Crews open this lid at every emptying of a pool-cleaning robot; it covers the filter. 1,500 a year, for sun and chlorinated water.

Millimetres: x across, y forward, z above the pool floor.

- Deck: its opening is 365 wide, y −207 to 184. Its front edge has two notches for the lid's steps, 15 wide and 3 deep, at x ±76. Two pockets under the lid's posts, at x ±115, y −194, have their floors at z 293. The lid continues the body's curved surface, up to z 361.
- Hinge arms: feet bear at z 276, screws at x ±102 and ±126, y 132. Pivot at y 192, z 213; the lid opens by 91°.
- Sealing disc: radius 156.5 about y −16, top at z 293.5. On it lies the flange of a collar, radius 94, top at z 296. Eight screws, from that centre: (±60, ±114), (±108, ±71).
- Two water ducts: rims 66 across, at y 77, z 343, leaning 15° forward, and y −98, z 352, leaning 14° back. One shared screw at y −16, in a spacer 8 across that ends at z 326.
- Latch: 54 wide where it passes the lid, with a tab about 90 wide on top, on a 4 mm pin at y −195, z 304.

Seals under the disc push up with about 200 N.

The lid is a visible shell that lives in the sun, so it is injection moulded in ASA. The skin is 3 mm thick, and a lip under its edge stiffens it, except in front of y 135. All fixings hang from the inside, so no screw shows on top.

The front edge stands 5.5 mm back from the opening. The pivot lies low and in front, and without this gap the edge would strike the deck as it rises.

The hinge feet sit well below the skin. Bosses reach down to them, and ribbed pedestals spread the hinge load into the shell. Eight slimmer bosses carry the disc, inside a thin wall that follows its rim. A long boss in the middle takes the ducts' screw.

Both duct holes are slightly oval, because the rims pass the skin at a slant. At the rear, two cheeks flank the latch, and its pin lies in a bed that is open below and runs into two screw bosses. The pin is laid in from below beside the latch, then pushed sideways through it.

The part in CadQuery (millimetres):

```python
"""Lid."""

import math
import cadquery as cq

WALL = 3
DRAFT = 1
BOSS = 8.6
PILOT = 3.3
SMALL_BOSS = 7.2
SMALL_PILOT = 2.7
HULL_RIBS = ((30,), (62, 76), (98, 112), (142,), (172,))
HULL_ROWS = [
    (-280, 311, 30, 1, 1, 1, 0, 0),
    (-248, 312, 31, 1, 1, 1, 0, 0),
    (-215, 314, 32, 2, 2, 1, 1, 0),
    (-168, 316, 34, 6, 5, 4, 3, 1),
    (-132, 317, 36, 23, 17, 8, 6, 2),
    (-95, 318, 37, 37, 31, 11, 9, 3),
    (-50, 319, 39, 42, 37, 11, 10, 3),
    (5, 319, 41, 40, 35, 7, 8, 3),
    (60, 317, 43, 33, 28, -2, 2, 3),
    (113, 311, 45, 22, 18, -10, -5, 2),
    (163, 300, 45, 10, 8, -14, -8, 1),
    (199, 286, 44, 1, 0, -12, -7, 0),
    (226, 268, 42, -4, -4, -8, -4, 0),
    (246, 243, 40, -3, -3, -4, -1, 0),
    (259, 212, 38, 2, 2, 1, 1, 0),
    (266, 175, 36, 4, 4, 3, 2, 1),
    (269, 134, 34, 4, 4, 3, 2, 1),
]
NOSE_CENTRE = (90, 125)  # the sections of the nose fan out from this y and z
FLANK_X, FLANK_Z = 280.5, 200  # half the width, at that height
FLANK_LEAN, FLANK_TAPER = 0.03, 0.011  # it narrows upward and toward the nose
FILTER_Y = -16
LID_EDGE = [(124, -207, 14), (162, -158, 120), (184, -80, 200), (176, 50, 500), (152, 146, 120), (126, 184, 25)]
LID_GAP = 5
SKIRT_Z = 290
HINGE_X = 114
HINGE_FOOT_Y, HINGE_FOOT_Z, HINGE_PITCH, HINGE_TOE = 132, 276, 24, 15
LID_TAB_X, LID_TAB = 76, (13, 3)
DISC_R = 156.5
DISC_Z = 291
DISC_SCREWS = [(x * s, y * t) for x, y in ((60, 114), (108, 71)) for s in (-1, 1) for t in (-1, 1)]
LID_POSTS = [(-115, -194), (115, -194)]
DUCT_D = 60
DUCT_TOP = 326
OUTLETS = [(1, 77, 343, 15), (-1, -98, 352, -14)]  # which pump, y, z, lean
LATCH_Y = -195
LATCH_Z = 304
LATCH_HALF = 27
LATCH_SCREW_X = 37


def slope(degrees):
    return math.tan(math.radians(degrees))


def polar(radius, degrees):
    return radius * math.cos(math.radians(degrees)), radius * math.sin(math.radians(degrees))


def both(half):
    """The corners of a symmetric outline from those of its right half."""
    return [*half, *((-u, *rest) for u, *rest in reversed(half))]


def span(u0, u1, v0, v1):
    return [(u0, v0), (u1, v0), (u1, v1), (u0, v1)]


def moved_in(points, inset):
    """Each corner of a closed polygon after its sides have moved in, with its two directions and its turn (positive if convex)."""
    hand = math.copysign(1, sum(a.cross(b).z for a, b in zip(points, points[1:] + points[:1])))
    for before, point, after in zip(points[-1:] + points[:-1], points, points[1:] + points[:1]):
        a, b = (point - before).normalized(), (after - point).normalized()
        shift = cq.Vector(-a.y - b.y, a.x + b.x, 0) * (hand * inset / (1 + a.dot(b)))
        yield point + shift, a, b, hand * math.atan2(a.cross(b).z, a.dot(b))


def outline(corners, inset=0.0):
    """A closed wire through corners (u, v) or (u, v, radius), moved in by inset."""
    rounds = []
    for corner, (point, a, b, turn) in zip(corners, moved_in([cq.Vector(c[0], c[1], 0) for c in corners], inset)):
        radius = max(corner[2] - inset * math.copysign(1, turn), 0.3) if corner[2:] and corner[2] else 0
        reach = radius * math.tan(abs(turn) / 2)
        rounds.append((point - a * reach, a, point + b * reach))
    edges = []
    for (start, way, end), (following, _, _) in zip(rounds, rounds[1:] + rounds[:1]):
        if (end - start).Length > 1e-6:
            edges.append(cq.Edge.makeTangentArc(start, way, end))
        if (following - end).Length > 1e-6:
            edges.append(cq.Edge.makeLine(end, following))
    return cq.Wire.assembleEdges(edges)


def prism(corners, z0, z1, draft=0.0, inset=0.0):
    """An outline extruded from z0 to z1; its sides lean in by draft on the way."""
    foot = outline(corners, inset).translate(cq.Vector(0, 0, z0))
    if not draft:
        return cq.Solid.extrudeLinear(foot, [], cq.Vector(0, 0, z1 - z0))
    head = outline(corners, inset + abs(z1 - z0) * slope(draft)).translate(cq.Vector(0, 0, z1))
    return cq.Solid.makeLoft([foot, head], True)


def post(d, z0, z1, at=(0, 0), draft=0.0):
    """A round boss or hole: d across at z0, narrowing by draft toward z1."""
    return cq.Solid.makeCone(d / 2, d / 2 - (z1 - z0) * slope(draft), z1 - z0, cq.Vector(at[0], at[1], z0))


def pilot(mouth, floor, at=(0, 0), d=PILOT):
    """The cored hole of a thread-forming screw."""
    return post(d + 0.05, mouth, floor, at, 0.55)


def rib(a, b, tip, root, width=2.0):
    """A rib from a to b, width thick at its tip and thicker toward its root."""
    a, b = cq.Vector(*a), cq.Vector(*b)
    along = (b - a).normalized()
    across = cq.Vector(-along.y, along.x, 0) * (width / 2)
    return prism([(p.x, p.y) for p in (a - across, b - across, b + across, a + across)], tip, root, -0.6)


def gusset(profile, x, tip, root, width=2.0):
    """A rib at x with an outline in y and z, width thick at the height tip and thicker toward root."""
    plate = cq.Workplane("YZ", origin=(x - 5, 0, 0)).polyline(profile).close().extrude(10)
    return plate.intersect(rib((x, -320), (x, 320), tip, root, width)).val()


def mirrored(shapes):
    """The shapes and their mirror images on the other side of the robot."""
    return [*shapes, *(shape.mirror("YZ") for shape in shapes)]


def group(shapes):
    return cq.Workplane("XY").newObject(shapes)


def refined(rows):
    """The rows with one more between each two, on a smooth curve through them."""
    padded = [[2 * a - b for a, b in zip(*rows[:2])], *rows, [2 * b - a for a, b in zip(*rows[-2:])]]
    middles = [[(9 * (b + c) - a - d) / 16 for a, b, c, d in zip(*padded[k:k + 4])] for k in range(len(rows) - 1)]
    return [row for pair in zip(rows, middles) for row in pair] + rows[-1:]


def bspline(poles):
    """The uniform cubic B-spline with these poles, drawn through its knots."""
    knots = [
        poles[0],
        (poles[1] * 3 + poles[2] * 7 + poles[3] * 2) * (1 / 12),
        *((a + b * 4 + c) * (1 / 6) for a, b, c in zip(poles[2:-4], poles[3:-3], poles[4:-2])),
        (poles[-2] * 3 + poles[-3] * 7 + poles[-4] * 2) * (1 / 12),
        poles[-1],
    ]
    tangents = [(poles[1] - poles[0]) * 3, (poles[-1] - poles[-2]) * 3]
    return cq.Edge.makeSpline(knots, tangents=tangents, parameters=[float(k) for k in range(len(knots))], scale=False)


def hull(inset=0.0):
    """The body from which deck, lid and front bumper are cut, or that body so far under its skin."""
    sections = []
    for y, z, radius, *heights in refined(HULL_ROWS):
        foot = cq.Vector(0, min(y, NOSE_CENTRE[0]), NOSE_CENTRE[1])
        rise = cq.Vector(0, y, z) - foot
        top, up = rise.Length, rise.normalized()

        def flank(h):
            p = foot + up * h
            return FLANK_X - FLANK_TAPER * p.y - FLANK_LEAN * (p.z - FLANK_Z)

        half = [(flank(h), h) for h in (25, top - 2.3 * radius, top - 1.4 * radius, top - 0.55 * radius)]
        half += [(flank(top) - 0.55 * radius, top - 1), (flank(top) - 1.5 * radius, top)]
        half += [(x, top + h) for xs, h in zip(HULL_RIBS[::-1], heights[::-1]) for x in xs[::-1]]
        corners = [cq.Vector(u, v, 0) for u, v in both(half)]
        poles = [foot + up * p.y + cq.Vector(p.x, 0, 0) for p, *_ in moved_in(corners, inset)]
        sections.append(cq.Wire.assembleEdges([bspline(poles), cq.Edge.makeLine(poles[-1], poles[0])]))
    return cq.Solid.makeLoft(sections)


HINGE_SCREWS = [(s * HINGE_X + t * HINGE_PITCH / 2, HINGE_FOOT_Y) for s in (-1, 1) for t in (-1, 1)]
LATCH_SCREWS = [(-LATCH_SCREW_X, LATCH_Y), (LATCH_SCREW_X, LATCH_Y)]
LID_RING_R = DISC_R + 3

middle = (0, FILTER_Y)
disc_screws = [(x, y + FILTER_Y) for x, y in DISC_SCREWS]
edge = both([(x, y - LID_GAP * (y > 0), r) for x, y, r in LID_EDGE])
heel, toe = HINGE_FOOT_Y - 7, HINGE_FOOT_Y + HINGE_TOE
pedestal = [(heel - 20, 335), (heel - 20, DISC_Z + 3), (heel, DISC_Z - 1), (heel + 0.5, HINGE_FOOT_Z), (toe, HINGE_FOOT_Z), (toe + 14, HINGE_FOOT_Z + 4), (toe + 14, 335)]  # over the hinge arms' feet

# wall round the disc
inside = (
    cq.Workplane("XZ", origin=(0, FILTER_Y, 0))
    .polyline([(DISC_R + 0.9, DISC_Z - 2), (LID_RING_R - 0.4, DISC_Z - 2), (LID_RING_R + 0.3, 356), (DISC_R + 0.2, 356)])
    .close()
    .revolve(360, (0, 0, 0), (0, 1, 0))
)
inside = inside.union(group([post(SMALL_BOSS - 0.6, DISC_Z + 2.5, 360, at, -0.5) for at in disc_screws]))
inside = inside.union(group([post(BOSS, HINGE_FOOT_Z, 320, at, -0.6) for at in HINGE_SCREWS] + [post(BOSS, DUCT_TOP, 370, middle, -0.6)]))
inside = inside.union(group(
    [gusset(pedestal, x, HINGE_FOOT_Z, 335, 1.8) for x, _ in HINGE_SCREWS]
    + mirrored([rib((HINGE_X - HINGE_PITCH / 2, HINGE_FOOT_Y), (HINGE_X + HINGE_PITCH / 2, HINGE_FOOT_Y), HINGE_FOOT_Z, 335, 1.8)])
))
# fins that hold the ducts' spacer
fins = [[(x, y + FILTER_Y) for x, y in (polar(4.15, a), polar(6.6, a))] for a in range(45, 360, 90)]
inside = inside.union(group([rib(a, b, DUCT_TOP - 6, 370, 1.2) for a, b in fins]))
# ribs that hold the collar down
inside = inside.union(group([rib((s * 78, FILTER_Y + y), (s * 98, FILTER_Y + y), DISC_Z + 5, 360, 1.4) for s in (-1, 1) for y in (-22, 22)]))
inside = inside.union(group([post(9, SKIRT_Z + WALL + 0.3, 320, at, -DRAFT) for at in LID_POSTS]))
inside = inside.union(group([post(8, LATCH_Z - 2, 320, at, -DRAFT) for at in LATCH_SCREWS]))
# cheeks of the latch
inside = inside.union(group(mirrored([
    prism(span(LATCH_HALF + 0.6, LATCH_HALF + 3.6, -205, -172), LATCH_Z - 2, 322, -0.6),
    rib((52, -205), (52, -166), 307, 324),
])))
# seat of the latch's spring
inside = inside.union(group(mirrored([rib((5.6, -181), (5.6, -174), DISC_Z - 2, 322, 1.8)])))

holes = [pilot(DISC_Z + 2.5, DISC_Z + 27, at, d=SMALL_PILOT) for at in disc_screws]
holes += [pilot(LATCH_Z, LATCH_Z + 10, at, d=2.3) for at in LATCH_SCREWS]
holes += [pilot(HINGE_FOOT_Z, HINGE_FOOT_Z + 20, at) for at in HINGE_SCREWS]
holes += [pilot(DUCT_TOP, DUCT_TOP + 31, middle)]
holes += [post(5.4, SKIRT_Z, 320, at, 0.6) for at in LID_POSTS]
# and the bed of the latch's pin
holes += [prism(span(-LATCH_SCREW_X - 6, LATCH_SCREW_X + 6, LATCH_Y - 2.02, LATCH_Y + 2.02), LATCH_Z - 4, LATCH_Z + 2)]
inside = inside.cut(group(holes))

# two steps in the lid's front edge
lid_tabs = (
    cq.Workplane("XY", origin=(0, LID_EDGE[-1][1] - LID_GAP - 0.5, 260))
    .pushPoints([(-LID_TAB_X, 0), (LID_TAB_X, 0)])
    .rect(LID_TAB[0], 2 * LID_TAB[1])
    .extrude(50)
)
plan = cq.Workplane(obj=prism(edge, 250, 380, inset=0.5)).union(lid_tabs)
plan = plan.cut(prism(span(-LATCH_HALF - 0.4, LATCH_HALF + 0.4, -215, -188), 300, 330))
for _, y, z, lean in OUTLETS:
    plan = plan.cut(
        cq.Workplane("XY", origin=(0, y - math.copysign(1.6, lean), z - 25))
        .ellipse(DUCT_D / 2 + 3.4, DUCT_D / 2 + 4.4)
        .extrude(50)
    )

# round its edge, except in front of y 135
lip = (
    prism(edge, 380, 250, 0.6, 0.2)
    .cut(prism(edge, 380, 250, -0.6, 4.6), prism(span(-200, 200, 135, 200), 250, 380))
    .cut(hull(WALL + 4))
)

cavity = hull(WALL).intersect(prism(edge, 245, 385, inset=-8)).cut(inside.val(), lip)
lid = cq.Workplane(obj=hull()).intersect(plan).cut(group([cavity]))

result = lid
```
